In a turning litter drum, a sieve must let loose grains up to 8 mm fall behind it and keep clumps in front. Once through, 5 litres (5 kg) of litter must stay behind it while the clumps roll on upward. It stands upright at rest, its front face 150 mm to the left of the drum's axis. The drum's inside has a radius of 253.7 mm at the middle and closes in toward both ends. Guides at both ends, from 205 mm off the middle outward, form grooves that narrow from 4.1 mm at axis height to 2.7 mm about 75 mm above and below it, where they run out. Beyond them lugs on the drum, and a ledge in its roof, back the sieve's front face. The drum is moulded in two halves that part at axis height. Low down, from 163 mm below the axis at the sieve, a liner takes 2 mm off the drum's inside, or 4.6 mm in its top 22 mm, where its frame runs. The litter is damp and abrasive, and the drum is rinsed with the sieve in it. 50,000 a year.

A flat plate closes off a segment of the drum and slides into the grooves without fasteners. It is 2.5 mm thick, which just fits their narrow ends, and its outline follows the drum with 0.2 mm of gap, and steps in where the liner begins, to pass its frame by 0.1 mm. Below the frame that leaves 2.7 mm between plate and liner, along the middle of the lower edge; this is less than a slot's width, so it lets no clump through that the slots would stop.

Only the part more than 60 mm below the axis is open. Its slots are 9.5 × 22 mm with 3 mm bars: wide enough for 8 mm grains, and two thirds open, so litter runs through quickly. The plate above is shut and forms the pocket that carries the litter round; I estimate 6.3 litres.

Litter weighs 49 N over a span of about 410 mm, a moment of 2,500 N mm. Three ribs on the back, 18 mm high and 1.4 mm thick, would see 11 MPa even without the plate's help. Polypropylene carries that, sheds damp litter and moulds in a plain two-part tool.

CAD program (build123d, mm):

```python
"""Sieve. A chord of the drum: open below, so that litter runs through; shut above, so that it stays behind while the clumps roll on"""

from functools import cache
from math import acos, cos, hypot, radians, sin, sqrt, tan
from build123d import *

DRUM_R = 256.5
CROWN_R, SHOULDER_R, BLEND = 500, 137, 13.5
SHOULDER_Y = (CROWN_R - SHOULDER_R) * sin(radians(BLEND))
SHOULDER_X = DRUM_R - CROWN_R + (CROWN_R - SHOULDER_R) * cos(radians(BLEND))
SHELL = 2.8
LINER, LINER_TOP, LINER_SWEEP = 2, -173, 1200  # its rim rises toward the sides on that radius
FRAME = 2.6
FRAME_IN = SHELL + LINER + FRAME
SIEVE_X = 150
SIEVE_T = 2.5
GUIDE_Y = 205
SIEVE_RIBS, SIEVE_RIB_H = (-55, 55, 160), 18
MESH_W, MESH_H, MESH_BAR, MESH_TOP = 9.5, 22, 3, -60  # passes grains of 8 mm; the shut part above holds 6.3 litres
REAR = (0, 1, 0)
RIGHT = (1, 0, 0)


def slab(x0, x1, y0, y1, z0, z1):
    return Solid.make_box(abs(x1 - x0), abs(y1 - y0), abs(z1 - z0), Plane((min(x0, x1), min(y0, y1), min(z0, z1))))


def rib(at, way, along, long, thick, length, draft=0.6):
    """A flat rib with its crest, long x thick, at at; it thickens along way toward its root."""
    grow, plane = 2 * length * tan(radians(draft)), Plane(at, x_dir=along, z_dir=way)
    return Solid.make_loft([Face.make_rect(long, thick, plane).outer_wire(), Face.make_rect(long + grow, thick + grow, plane.offset(length)).outer_wire()], True)


def drum_y(r, inset=0.0):
    return SHOULDER_Y + sqrt((SHOULDER_R - inset) ** 2 - (r - SHOULDER_X) ** 2)


def drum_line(inset, r):
    """The drum's outline in its seam, inset from the skin: shoulder, crown and shoulder, from radius r to radius r."""
    def shoulder(angle, end):
        return (SHOULDER_X + (SHOULDER_R - inset) * cos(angle), end * (SHOULDER_Y + (SHOULDER_R - inset) * sin(angle)))
    first, last = radians(BLEND), acos((r - SHOULDER_X) / (SHOULDER_R - inset))
    return [Edge.make_three_point_arc(shoulder(last, -1), shoulder((first + last) / 2, -1), shoulder(first, -1)),
            Edge.make_three_point_arc(shoulder(first, -1), (DRUM_R - inset, 0), shoulder(first, 1)),
            Edge.make_three_point_arc(shoulder(first, 1), shoulder((first + last) / 2, 1), shoulder(last, 1))]


@cache
def barrel(inset):
    """All that lies within the drum's skin, inset from it."""
    r = SHOULDER_X + 5
    y = drum_y(r, inset)
    return Solid.revolve(Face(Wire(drum_line(inset, r) + Wire.make_polygon([(r, y), (0, y), (0, -y), (r, -y)], close=False).edges())), 360, Axis.Y)


back, step = -SIEVE_X - SIEVE_T, LINER_TOP + SIEVE_X ** 2 / (2 * LINER_SWEEP) + 1

def edge(z, inset):
    r = hypot(back, z)
    if r > SHOULDER_X + (SHOULDER_R - inset) * cos(radians(BLEND)):
        return sqrt(max((CROWN_R - inset) ** 2 - (r - DRUM_R + CROWN_R) ** 2, 0))
    return drum_y(r, inset)
with BuildPart() as blank:
    add(barrel(SHELL + 0.2) & slab(-300, 0, -300, 300, step, 300))
    add(barrel(FRAME_IN + 0.1) & slab(-300, 0, -300, 300, -300, step))
outline = (blank.part & slab(back - 20, back, -300, 300, -300, 300)).faces().sort_by(Axis.X)[-1]
rows = [MESH_TOP - MESH_H / 2 - k * (MESH_H + MESH_BAR) for k in range(5)]
holes = [(k * (MESH_W + MESH_BAR), z) for z in rows for k in range(-16, 17) if abs(k) * (MESH_W + MESH_BAR) + 15 < edge(z - MESH_H / 2 - 4, FRAME_IN)]
mesh = [Face.make_rect(MESH_W, MESH_H, Plane.YZ.offset(back).shift_origin((back, y, z))).outer_wire() for y, z in holes]
with BuildPart() as sieve:
    extrude(Face(outline.outer_wire(), mesh), amount=SIEVE_T, dir=RIGHT, clean=False)
    add([rib((back - SIEVE_RIB_H, 0, z), RIGHT, REAR, 2 * GUIDE_Y - 4, 1.4, SIEVE_RIB_H + 0.5) & barrel(SHELL + 3) for z in SIEVE_RIBS], clean=False)

result = sieve.part
```
